- One of three equal pieces that insulate the lower half of a liquid-oxygen tank, −183 °C inside and outdoor air outside. Heat leak: at most about 120 W a piece.
- Datum: centre of the tank, a sphere of 330 mm radius. The piece spans 120° and ends at the girth.
- On its middle line: a dished pad 6.35 mm thick, centred 19.5° below the girth and reaching 15° all round. A 12.7 mm upright lug stands on it, 45 to 174 mm below the girth.
- On each side edge: a like pad centred 48° below the girth, with two 7.94 mm plates 18.1 mm apart and 120 mm wide; lower down, a 12.7 mm upright lug from 66 to 170 mm off the axis.
- A 75 mm flange at the bottom pole.
- Hoses and a fuel line in its sleeve pass 360 mm from the centre.
- The lugs are in place before the piece is fitted.
- It must not burn in oxygen-rich air.
- Three a year.

Cellular glass 25 mm thick brings the outside to a radius of 355 mm, 5 mm inside the hoses and the fuel line. With a conductivity of 0.04 W/mK, 0.245 m² and 203 K, a piece leaks about 80 W, and somewhat more where it is thinner.

All three pieces are alike, so a two-part mould would suit them, and at 0.035 W/mK a poured foam would leak only about 70 W. But the foams that are poured so, such as polyurethane, burn in oxygen-rich air. Cellular glass doesn't. Its blocks measure 600 x 450 mm and the piece is 615 mm across, so several are cemented together with gypsum, which doesn't burn either, and cut to shape. At 120 kg/m³ a piece weighs 0.63 kg.

Stainless steel bands hold it instead of glue, as the cold tank shrinks 1.3 mm away from it. Two bands, 9.5 mm wide, run round all three pieces: one above the middle lugs, the other below them and above the side plates. On the bare sphere the lower one would slip down toward the pole, so each lies in a groove with an upright floor and a ledge of 1.5 mm under the band. The piece rests on the side plates, with glass-fibre felt packed into the 4 mm above them, and can only slide off outward. In a landing at 5 g it pushes that way with 17 N; a band pulled to 50 N presses it home with 87 N. A spring in each buckle keeps the band tight in the cold, and the buckles sit where no hose passes.
 The pads would hold a plain shell off the tank, so its inside is recessed over them to a radius of 337.35 mm. That clears them by 1 mm and still leaves 17.6 mm of glass, or 9.9 mm at the deepest of the lower band's groove.

The lugs are already there, so the piece has to slide on from outside, along a slope 29° below level. The slit for the middle lug is therefore open at the girth, and the side notches are open at the edges. Slits and notches leave 4 mm beside each lug, as does the hole round the bottom flange.

The model, in CadQuery:

```python
"""Lower insulation. A third of the blanket below the girth, recessed for the doublers, slit for a leg's lug, notched for brace and thrust lugs, and grooved for two bands."""

import math
import cadquery as cq


def sin(angle):
    return math.sin(math.radians(angle))


def cos(angle):
    return math.cos(math.radians(angle))


def tan(angle):
    return math.tan(math.radians(angle))


TANK_R = 330
FOAM_R, FOAM_GAP = 355, 4  # the foam is cellular glass, which doesn't burn
BOSS_FLANGE = 75
LUG_T = 12.7
LEG_LUG_SPAN = (-45, -174)
LEG_PAD_T = 6.35
LEG_PAD_DIP = 19.5
LEG_PAD_ARC = 15
BRACE_LUG_DIP = 48
BRACE_LUG_ROOT = 60
BRACE_LUG_T = 7.94
CLEVIS_GAP = 18.1
THRUST_LUG_SPAN = (66, 170)
BAND_Z, BAND_W, BAND_LEDGE = (-25, -216), 11, 1.5  # grooves for the steel bands: their lower edges, width, and the ledge under each band
UP = (True, True, False)
ORIGIN, Y_AXIS, Z_AXIS = (0, 0, 0), (0, 1, 0), (0, 0, 1)

NOTCH_W = LUG_T + 2 * FOAM_GAP
LOWER_FOAM_DIP = math.degrees(math.atan(tan(BRACE_LUG_DIP) * cos(60)))  # the lower segments go on along this slope, between their lugs


def foam_section(span):
    bore = BOSS_FLANGE / 2 + FOAM_GAP
    return (
        cq.Workplane("XZ")
        .moveTo(FOAM_R, 0)
        .threePointArc((FOAM_R * cos(45), -FOAM_R * sin(45)), (bore, -math.sqrt(FOAM_R**2 - bore**2)))
        .lineTo(bore, -math.sqrt(TANK_R**2 - bore**2))
        .threePointArc((TANK_R * cos(45), -TANK_R * sin(45)), (TANK_R, 0))
        .close()
        .revolve(span, (0, 0), (0, 1))
        .rotate(ORIGIN, Z_AXIS, -span / 2)
    )


reach = TANK_R * sin(LEG_PAD_ARC) + 2 * FOAM_GAP
shadows = (
    cq.Workplane("XY")
    .box(300, 2 * reach, 250, centered=UP)
    .translate((TANK_R, 0, TANK_R * sin(LOWER_FOAM_DIP - LEG_PAD_DIP - LEG_PAD_ARC) - 2 * FOAM_GAP))
    .rotate(ORIGIN, Y_AXIS, LOWER_FOAM_DIP)
)
for a in (60, -60):
    r = TANK_R * cos(LEG_PAD_ARC)
    pad = cq.Plane(
        origin=(r * cos(BRACE_LUG_DIP) * cos(a), r * cos(BRACE_LUG_DIP) * sin(a), -r * sin(BRACE_LUG_DIP)),
        normal=(cos(LOWER_FOAM_DIP), 0, -sin(LOWER_FOAM_DIP)),
    )
    shadows = shadows.union(cq.Workplane(pad).cylinder(300, reach))
recess = cq.Workplane("YZ").sphere(TANK_R + LEG_PAD_T + 1).intersect(shadows)

segment = foam_section(120).cut(recess)
segment = segment.cut(
    cq.Workplane("XY")
    .box(300, NOTCH_W, 250, centered=UP)
    .translate((TANK_R, 0, TANK_R * sin(LOWER_FOAM_DIP) + LEG_LUG_SPAN[1] - FOAM_GAP))
    .rotate(ORIGIN, Y_AXIS, LOWER_FOAM_DIP)
)
for a in (60, -60):
    brace_notch = (
        cq.Workplane("XY")
        .box(200, 2 * (BRACE_LUG_ROOT + FOAM_GAP), CLEVIS_GAP + 2 * (BRACE_LUG_T + FOAM_GAP))
        .translate((FOAM_R, 0, 0))
        .rotate(ORIGIN, Y_AXIS, BRACE_LUG_DIP)
        .rotate(ORIGIN, Z_AXIS, a)
    )
    thrust_notch = (
        cq.Workplane("XY")
        .box(THRUST_LUG_SPAN[1] - THRUST_LUG_SPAN[0] + 4 * FOAM_GAP, NOTCH_W, 200)
        .translate((sum(THRUST_LUG_SPAN) / 2, 0, -TANK_R))
        .rotate(ORIGIN, Z_AXIS, a)
    )
    segment = segment.cut(brace_notch).cut(thrust_notch)
for z in BAND_Z:
    groove = (
        cq.Workplane("XY", origin=(0, 0, z))
        .circle(FOAM_R + 1)
        .circle(math.sqrt(FOAM_R**2 - z**2) - BAND_LEDGE)
        .extrude(BAND_W)
    )
    segment = segment.cut(groove)

result = segment
```
